- Job: upper half of the ballast under a free-standing jib crane, and the seat of its column.
- Below it lies a plain steel plate, 1,400 x 1,400 mm. The two are stitch-welded along their edges.
- This half must weigh at least 700 kg and may add no more than 60 mm of height.
- On top stands the column's foot plate, 15 mm thick, held by eight M16 x 45 bolts. From the plate's centre they stand at (±261.6, 0), (0, ±261.6) and (±130.8, ±130.8) mm.
- The crane's overturning moment of up to 3.5 kNm pulls on the worst bolt with up to 2.5 kN.
- The underside cannot be reached once welded.
- Indoors, dusty floors, moved by pallet truck.
- 40 a year.

Weight is the first demand. At 1,400 mm square, steel gives 15.4 kg per millimetre of thickness: 45 mm would weigh 692 kg and miss the target, while 50 mm weighs 769 kg. The outline matches the plate below, so the stitch welds run along one flush seam.

The plate is flame cut from S235, which suits the thickness and welds well. Its faces need no machining.

Nuts underneath could not be reached, so the eight holes are tapped M16. The bolts pass 15 mm of foot plate and enter 30 mm. The thread is 33 mm deep, so they clamp before they bottom. The 14 mm drill runs 40 mm deep plus its point and leaves about 6 mm of floor, so the holes stay closed below. With 30 mm of thread engaged, 2.5 kN a bolt is a light load. The corners have a 5 mm radius.

The model, in FreeCAD:

```python
"""Deck plate."""

import FreeCAD as App
import Part
from FreeCAD import Vector

Z = Vector(0, 0, 1)
BASE, BASE_PLATE = 1400, 50
FOOT_BOLT_PITCH = 185
FOOT_BOLTS = [App.Rotation(Z, 45).multVec(Vector(i * FOOT_BOLT_PITCH, j * FOOT_BOLT_PITCH, 0)) for i in (-1, 0, 1) for j in (-1, 0, 1) if i or j]
DECK_HOLES = [(p + Z * BASE_PLATE, -Z, 14, 40, 16, 33) for p in FOOT_BOLTS]


def drills(holes):
    """What drill and tap take away; a hole ends in the drill's point."""
    tools = []
    for at, along, d, depth, tap, tap_depth in holes:
        thread = Part.makeCylinder(tap / 2, tap_depth, at, along)
        core = Part.makeCylinder(d / 2, depth, at, along)
        point = Part.makeCone(d / 2, 0, 0.3 * d, at + along * depth, along)
        tools.append(thread.multiFuse([core, point]).removeSplitter())
    return tools


def make_ballast_plate():
    plate = Part.makeBox(BASE, BASE, BASE_PLATE, Vector(-BASE / 2, -BASE / 2, 0))
    corners = [e for e in plate.Edges if e.BoundBox.ZLength > BASE_PLATE / 2]
    return plate.makeFillet(5, corners)


result = make_ballast_plate().cut(drills(DECK_HOLES))
Part.show(result)
```
